A toy quadcopter needs the top half of its airframe: hull roof and upper halves of four hollow ring guards, lit by LED strips inside. From the hull's centre, on the seam plane, the rings centre on ±46, ±46 mm; there the lower half is 74.5 mm across outside and 62.8 inside. Its screw pads lie 2.1 mm lower, 34.7 mm from each ring's centre, outward and 90 degrees to each side; four 3.1 mm sockets stand at ±11.5, ±22.5. Screws, 1.4 mm, rise through all to 2.2 mm above the seam. A 3.1 mm strut enters each ring from the hull's side, up to 1.9 mm above the seam. Propellers of two hands turn inside, the clockwise ones with one raised mark on each blade, the anticlockwise ones with two; owners must see which goes where. A cover, 79 x 16.6 x 1 mm, lies along the roof, with 3.2 mm bosses at x = -20 and 35.5 and a 9 mm key at x = 21. It may take 26 N; 200,000 yearly.

The light has to come through the wall and the roof has to give under 26 N without cracking, so this is white PP, injection moulded with 0.7 mm walls.

The roof is not cut away under the cover. It runs on as a bed, sunk 0.6 mm, so a blow on the cover reaches the whole hull; it opens only for the key and two screws. The bed also takes the sprue's mark, which the cover hides. Two cups in it locate the cover's bosses, and screws pass up through their floors.

Sixteen bosses, 2.8 mm across, reach down past the seam to the pads. They give the screws about 4 mm of thread, and the four in the sockets locate the halves. In the rings, ribs tie each boss to both walls and stop above the light strip.

Each ring has a notch for the strut that enters it from the hull's side. One or two raised marks on its inner wall show which propeller belongs there.

The model, in build123d:

```python
"""Upper shell. The nose points to +x; z = 0 is the ground under the feet, so the brief's seam plane lies at z = 35.5."""

import math
from bisect import bisect
from functools import cache
from itertools import accumulate
from build123d import *

ARM = 46                                    # each shaft from both centre planes
ROTORS = {                                  # diagonal, hand (1: anticlockwise from above), angle of the blades
    "front right": (-45, 1, 53), "front left": (45, -1, 20), "rear left": (135, 1, 58), "rear right": (-135, -1, 91)}
STATIONS = [Rot(Z=diagonal) * Pos(ARM * math.sqrt(2), 0) for diagonal, _, _ in ROTORS.values()]
WALL = 0.7
DRAFT = 1
INSIDE_R = 0.35
PLAY, WIDE_PLAY = 0.15, 0.3                 # beside what a moulding locates, and between what only passes
SEAM = 35.5
RING_R, BORE_R, RING_TOP, RING_BOTTOM = 37.25, 31.4, 41.3, 30
LIP_R, LIP_TOP = 31.05, 36.6                # ledge round the inside of each upper ring
WAIST_Y, WAIST_R = 30.5, 6.5                # notch between a front and a rear ring
FORK_R = 9                                  # where two rings meet inside the hull
HULL = [                                    # x, half width, height above the seam, depth of the keel
    (-55, 11.8, 4.6, 5), (-46, 14, 9, 6.4), (-34, 16.8, 13.2, 7.4), (-20, 18.8, 16.5, 8), (-5, 19.3, 17.9, 8), (10, 18.4, 17.6, 8),
    (25, 15.8, 15.5, 8), (38, 12.8, 12.2, 7.8), (47, 10, 8.8, 7.2), (52.5, 6, 4.9, 4.9), (55, 0, 0, 0)]
TAIL, NOSE = HULL[0][0], HULL[-1][0]
HULL_LAP = 0.3                              # each half's sections start beyond the seam, which gives them draft
SCOOP_R, BLEND_R = 11, 1                    # the hollow of the tail; blend between hull and rings
BELLY_X, BELLY_L, BELLY_W, BELLY_R, RIM_Z = -2, 60, 36, 3, 10
MARKS, MARK_PITCH, MARK_W, MARK_H = {-1: 1, 1: 2}, 1.5, 0.7, 0.25
RING_MARK_ANGLE = 13
RING_MARK_TOP = 39.6
PILOT_D = 1.1
CLEAR_D = 1.6
RING_SCREW_R, RING_SCREW_ANGLES = 34.7, (-90, 0, 90)
BODY_SCREWS = [(x, y) for x in (11.5, -11.5) for y in (-22.5, 22.5)]
PAD_TOP = 33.4
BOSS_D, POST_D, RING_PILOT_END = 2.8, 3.2, 38.5
POD_R = 6.5
RIB_T = 0.7
SPAR_W, SPAR_LOW, SPAR_HIGH, GABLE = 3.1, 25.7, 37.1, 1.4                 # the inboard strut, which carries the leads
STRUT_FOOT = 31.4
CANOPY = [(-33, 0), (-31.3, 3.5), (-25, 6.5), (-12, 8.1), (3, 8.3), (20, 7.2), (34, 5.3), (43.5, 2.8), (46, 0)]
CANOPY_PROUD, CANOPY_T, CANOPY_GAP = 0.4, 1, 0.2
BED = CANOPY_T - CANOPY_PROUD               # the hull's wall runs on under the canopy, sunk by this much; 26 N on the crown dents it by 0.6 mm, at 15 MPa
CANOPY_SCREWS, CANOPY_BOSS_H, CUP_FLOOR = (-20, 35.5), 5.7, 1
KEY_X = 21
KEY_D = 9
KEY_SLOT = 1
KEY_NECK_W = 4.8
KEY_ROOT_X = 28.5
DOOR_T = 0.9
DOOR_Z = RIM_Z + DOOR_T
BAY_H = 9.3                                 # height of the battery bay in the lower half
BAY_ROOF = DOOR_Z + BAY_H
STRIP_H = 2


def lean(height, angle=DRAFT):
    """How far a drafted wall leans over a height."""
    return height * math.tan(math.radians(angle))


def polar(radius, angle, centre=(0, 0)):
    return Vector(*centre) + Vector(radius, 0).rotate(Axis.Z, angle)


def outline(*points):
    """A closed sketch through the points; a third number is the radius of the arc that leads to its point."""
    with BuildSketch() as sketch:
        with BuildLine():
            for start, end in zip(points, points[1:] + points[:1]):
                if len(end) == 3:
                    RadiusArc(start[:2], end[:2], end[2])
                else:
                    Line(start[:2], end)
        make_face()
    return sketch.sketch


def turned(*points):
    """An outline of (radius, z), revolved about z."""
    with BuildPart() as part:
        with BuildSketch(Plane.XZ):
            add(outline(*points))
        revolve(axis=Axis.Z)
    return part.part


def pin(d, tip, root, draft=0.5):
    """A round boss or core pin on the z axis, d across at its tip and wider at its root."""
    return turned((0, tip), (d / 2, tip), (d / 2 + lean(abs(root - tip), draft), root), (0, root))


def pilot(mouth, depth):
    """The cored hole for a screw, with its lead-in; a negative depth runs downward."""
    lead, r, taper = math.copysign(0.2, depth), PILOT_D / 2, lean(abs(depth), 0.5) / 2
    return turned((0, mouth - lead), (r + 0.3, mouth - lead), (r + taper, mouth + lead), (r - taper, mouth + depth), (0, mouth + depth))


def rib(x0, x1, width, tip, root, y=0, draft=0.5):
    """A drafted block with these sizes at its tip, growing toward its root."""
    grow = 2 * lean(abs(root - tip), draft)
    with BuildPart() as part:
        for z, more in ((tip, 0), (root, grow)):
            with BuildSketch(Plane.XY.offset(z)), Locations(((x0 + x1) / 2, y)):
                Rectangle(x1 - x0 + more, width + more)
        loft(ruled=True)
    return part.part


def smooth(points, first, last):
    """A spline through plan points, with the directions at its ends."""
    points = [Vector(*p) for p in points]
    run = [0, *accumulate((b - a).length for a, b in zip(points, points[1:]))]
    return Edge.make_spline(points, [Vector(*first).normalized(), Vector(*last).normalized()], parameters=run, scale=False)


@cache
def hull_line(column, inset):
    """Points of the hull's plan (1), crown (2) or keel (3), moved inward by inset."""
    line = smooth([(row[0], row[column]) for row in HULL], (HULL[1][0] - TAIL, HULL[1][column] - HULL[0][column]), (0, -1))
    return [line @ (k / 300) + (line % (k / 300)).rotate(Axis.Z, -90) * inset for k in range(301)]


def hull_size(column, x, inset=0):
    points = hull_line(column, inset)
    k = min(max(bisect([p.X for p in points], x), 1), len(points) - 1)
    a, b = points[k - 1], points[k]
    return a.Y + (b.Y - a.Y) * (x - a.X) / (b.X - a.X)


def crown(x):
    """Height of the canopy's centre line."""
    return SEAM - HULL_LAP + hull_size(2, x, -CANOPY_PROUD)


@cache
def hull(side, inset):
    """The hull above (1) or below (-1) the seam: half ellipses, closer together toward the nose."""
    sections, step = [], math.pi / 10
    for k in range(25):
        x = TAIL + inset + (NOSE - TAIL - 2 * inset) * math.sin(math.radians(87 * (k / 24) ** 0.8))
        half, high = hull_size(1, x, inset), side * hull_size(2 if side > 0 else 3, x, inset)
        points = [Vector(x, half * math.cos(j * step), SEAM - side * HULL_LAP + high * math.sin(j * step)) for j in range(11)]
        arch = Edge.make_spline(points, [Vector(0, 0, high * step), Vector(0, 0, -high * step)], parameters=list(range(11)), scale=False)
        sections.append(Wire([arch, Edge.make_line(points[-1], points[0])]))
    return Solid.make_loft(sections)


def ring_round(side):
    """Radius of the rings' rounded outside; its centre lies just beyond the seam, for draft."""
    return (RING_TOP - SEAM if side > 0 else SEAM - RING_BOTTOM) + 0.1


def deck(side, inset):
    """The four rings and the webs between them as one slab with a rounded edge."""
    ring, centre = RING_R - inset, (ARM, ARM)
    flare = math.degrees(math.atan2(ARM - WAIST_Y, ARM) - math.acos((RING_R + WAIST_R) / math.hypot(ARM, ARM - WAIST_Y)))
    meet = math.degrees(math.asin(ARM / (RING_R + FORK_R)))
    with BuildPart() as part:
        with BuildSketch(Plane.XY.offset(SEAM - side)):
            with BuildLine():
                waist = CenterArc((0, WAIST_Y), WAIST_R + inset, -90, 90 + flare)
                Line(waist @ 1, polar(-ring, flare, centre))
                ThreePointArc(polar(-ring, flare, centre), polar(ring, 45, centre), polar(-ring, meet, centre))
                CenterArc(polar(-RING_R - FORK_R, meet, centre), FORK_R + inset, meet, 180 - meet)
                mirror(about=Plane.XZ)
                mirror(about=Plane.YZ)
            make_face()
        extrude(amount=ring_round(side) + 0.9 - inset, dir=(0, 0, side))
        fillet(part.faces().sort_by(Axis.Z)[-1 if side > 0 else 0].edges(), ring_round(side) - inset)
    return part.part


def bore(side, inset):
    """The opening of one ring, or what is kept out of the ring's hollow."""
    start, far, edge = SEAM - 2 * side, SEAM + 12 * side, RING_TOP if side > 0 else RING_BOTTOM
    if inset:
        r = BORE_R + inset
        return turned((0, start), (r, start), (r + 0.1, edge - 1.4 * side), (r + 1.2, edge - 0.2 * side), (r + 1.2, far), (0, far))
    if side > 0:
        return turned((0, start), (LIP_R - 0.05, start), (LIP_R, LIP_TOP), (BORE_R, LIP_TOP + 0.3), (BORE_R + 0.05, edge - 1.15),
                      (BORE_R + 1.2, edge + 0.05, 1.2), (BORE_R + 1.3, far), (0, far))
    return turned((0, far), (BORE_R + 1.4, far), (BORE_R + 1.3, edge - 0.1), (BORE_R - 0.08, STRUT_FOOT, 1.7), (BORE_R + 0.03, start), (0, start))


def belly(inset, bottom, top, draft=DRAFT):
    """The box under the body; a negative draft narrows it upward."""
    with BuildPart() as part:
        for z in (bottom, top):
            less = inset - lean(z - RIM_Z, draft)
            with BuildSketch(Plane.XY.offset(z)), Locations((BELLY_X, 0)):
                RectangleRounded(BELLY_L - 2 * less, BELLY_W - 2 * less, BELLY_R - less)
        loft(ruled=True)
        if inset and draft > 0:                     # the floor's inside corner
            fillet(part.faces().sort_by(Axis.Z)[0].edges(), INSIDE_R)
    return part.part


@cache
def skin(side, inset):
    """The upper (1) or lower (-1) half of the airframe as a solid; with an inset, the room inside, which runs past the seam."""
    with BuildPart() as part:
        add(hull(side, inset))
        with Locations((TAIL, 0)):
            add(pin(2 * (SCOOP_R + inset), SEAM - side, SEAM + 15 * side, DRAFT), mode=Mode.SUBTRACT)
        add(deck(side, inset))
        with Locations(*STATIONS):
            add(bore(side, inset), mode=Mode.SUBTRACT)
        if side < 0:
            add(belly(inset, BAY_ROOF + inset if inset else RIM_Z, PAD_TOP))
        if not inset:
            split(bisect_by=Plane.XY.offset(SEAM), keep=Keep.TOP if side > 0 else Keep.BOTTOM)
        if side > 0 and not inset:                  # blends along both sides of the hull
            fillet(part.edges().filter_by_position(Axis.Z, RING_TOP - 0.01, RING_TOP + 0.01).filter_by(
                lambda edge: abs((edge @ 0.5).Y) < WAIST_Y - WAIST_R and edge.length > BELLY_L), BLEND_R)
    return part.part


def ring_fill(side):
    """A ring's section out to the middle of its wall; bosses and pads are trimmed to it."""
    with BuildPart() as part, Locations((0, 0, SEAM - 0.1 * side)):
        Torus(RING_R - ring_round(side), ring_round(side) - WALL / 2, rotation=(0, 0, 180))
    return part.part


def strut(section, low, high, r0, r1):
    """A section (across, down from its top edge) drawn along +x, rising from low at the pod to high at the ring."""
    slope = (high - low) / (LIP_R - POD_R)
    with BuildPart() as part:
        with BuildSketch(Plane(origin=(r0, 0, low + slope * (r0 - POD_R)), x_dir=(0, 1, 0), z_dir=(1, 0, 0))):
            add(section)
        extrude(amount=(r1 - r0) * math.hypot(1, slope), dir=(1, 0, slope))
    return part.part


def spar(inset, r0, r1, deep=9):
    """The gabled inboard strut; with an inset its channel, with a negative one its notch in the upper shell."""
    half, drop = SPAR_W / 2 - inset, inset * math.sqrt(2)
    eaves, base = -drop - GABLE * half / (SPAR_W / 2), half + lean(deep)
    section = outline((-base, -deep - drop), (base, -deep - drop), (half, eaves), (0, -drop), (-half, eaves))
    return strut(section, SPAR_LOW, SPAR_HIGH, r0, r1).rotate(Axis.Z, 180)


def canopy_prism(grow, bottom):
    """The canopy's outline in plan, drawn upward."""
    edge = smooth(CANOPY, (0, 1), (0, -1))
    places = [0, 0.02, 0.05, 0.1, 0.18, 0.3, 0.42, 0.54, 0.66, 0.78, 0.88, 0.95, 0.98, 1]
    points = [edge @ t + (edge % t).rotate(Axis.Z, 90) * grow for t in places]
    with BuildPart() as part:
        with BuildSketch(Plane.XY.offset(bottom)):
            with BuildLine():
                add(smooth([(p.X, p.Y) for p in points], (0, 1), (0, -1)))
                mirror(about=Plane.XZ)
            make_face()
        extrude(amount=20, dir=(0, 0, 1))
    return part.part


def canopy_seat(x):
    """Where a boss of the canopy stands in its cup."""
    return round(crown(x) - CANOPY_BOSS_H, 1)


def cup_hollow(x, play=PLAY):
    """The room for a boss of the canopy."""
    return pin(POST_D + 2 * play, canopy_seat(x), crown(x) + 1, DRAFT).translate((x, 0, 0))


def key_outline(grow):
    """The key and its neck in plan, with a margin."""
    with BuildSketch() as plan:
        with Locations((KEY_X, 0)):
            Circle(KEY_D / 2 + grow)
        with Locations(((KEY_X + KEY_ROOT_X) / 2, 0)):
            RectangleRounded(KEY_ROOT_X - KEY_X, KEY_NECK_W + 2 * grow, KEY_SLOT / 2)
    return plan.sketch


def spigot(top):
    """A screw boss of the upper shell, with a lead-in at its tip."""
    r = BOSS_D / 2
    return turned((0, PAD_TOP), (r - 0.25, PAD_TOP), (r, PAD_TOP + 0.4), (r + lean(top - PAD_TOP, 0.5), top), (0, top))


@cache
def ring_bosses():
    """The three screw bosses of one upper ring, each tied to the outer wall and, over the light strip, to the inner one."""
    with BuildPart() as part:
        with PolarLocations(RING_SCREW_R, len(RING_SCREW_ANGLES), RING_SCREW_ANGLES[0], 270):
            add(spigot(RING_TOP))
            add(rib(0, RING_R - RING_SCREW_R, BOSS_D - 0.6, SEAM + 0.3, RING_TOP))
            add(rib(BORE_R + WALL / 2 - RING_SCREW_R + 0.2, 0, RIB_T, PAD_TOP + STRIP_H + WIDE_PLAY, RING_TOP - 0.5))
        add(ring_fill(1), mode=Mode.INTERSECT)
    return part.part


def ring_screws():
    return [(station * Pos(polar(RING_SCREW_R, angle))).position for station in STATIONS for angle in RING_SCREW_ANGLES]


def spar_notch():
    return spar(-0.2, LIP_R - 0.5, BORE_R + WALL + 0.3, deep=3.5)


with BuildPart() as shell:
    add(skin(1, 0))
    add(skin(1, WALL), mode=Mode.SUBTRACT)
    with BuildPart():                           # the canopy's bed
        add(canopy_prism(CANOPY_GAP + WALL, RING_TOP - 2))
        add(hull(1, WALL / 2), mode=Mode.INTERSECT)
        add(hull(1, BED + WALL), mode=Mode.SUBTRACT)
    with BuildPart(mode=Mode.SUBTRACT):         # the canopy's recess
        add(canopy_prism(CANOPY_GAP, RING_TOP - 2))
        add(hull(1, BED), mode=Mode.SUBTRACT)
    with BuildSketch(Plane.XY.offset(RING_TOP)):  # room for the key's stroke
        add(key_outline(KEY_SLOT - WIDE_PLAY))
    extrude(amount=20, mode=Mode.SUBTRACT)
    for x in CANOPY_SCREWS:                     # cups that locate the canopy's bosses
        with BuildPart():
            with Locations((x, 0)):
                add(pin(POST_D + 2 * (PLAY + WALL), canopy_seat(x) - CUP_FLOOR, crown(x) + 1, DRAFT))
            add(hull(1, BED + WALL / 2), mode=Mode.INTERSECT)
        add(cup_hollow(x), mode=Mode.SUBTRACT)
        with Locations((x, 0, canopy_seat(x))):
            Cylinder(CLEAR_D / 2, 3 * CUP_FLOOR, mode=Mode.SUBTRACT)
    for station, (_, hand, _) in zip(STATIONS, ROTORS.values()):    # marks for the propeller's hand
        for k in range(MARKS[hand]):
            with Locations(station * Rot(Z=180 + hand * RING_MARK_ANGLE)):
                add(rib(BORE_R - MARK_H, BORE_R + WALL / 2, MARK_W, RING_MARK_TOP, LIP_TOP - 0.3, (k + 0.5 - MARKS[hand] / 2) * MARK_PITCH))
    with Locations(*STATIONS):
        add(ring_bosses())
        add(spar_notch(), mode=Mode.SUBTRACT)
    with Locations(*BODY_SCREWS):
        add(spigot(RING_TOP - WALL / 2))
        add(pilot(PAD_TOP, RING_TOP - WALL - 0.1 - PAD_TOP), mode=Mode.SUBTRACT)
    with Locations(*ring_screws()):
        add(pilot(PAD_TOP, RING_PILOT_END - PAD_TOP), mode=Mode.SUBTRACT)

result = shell.part
```
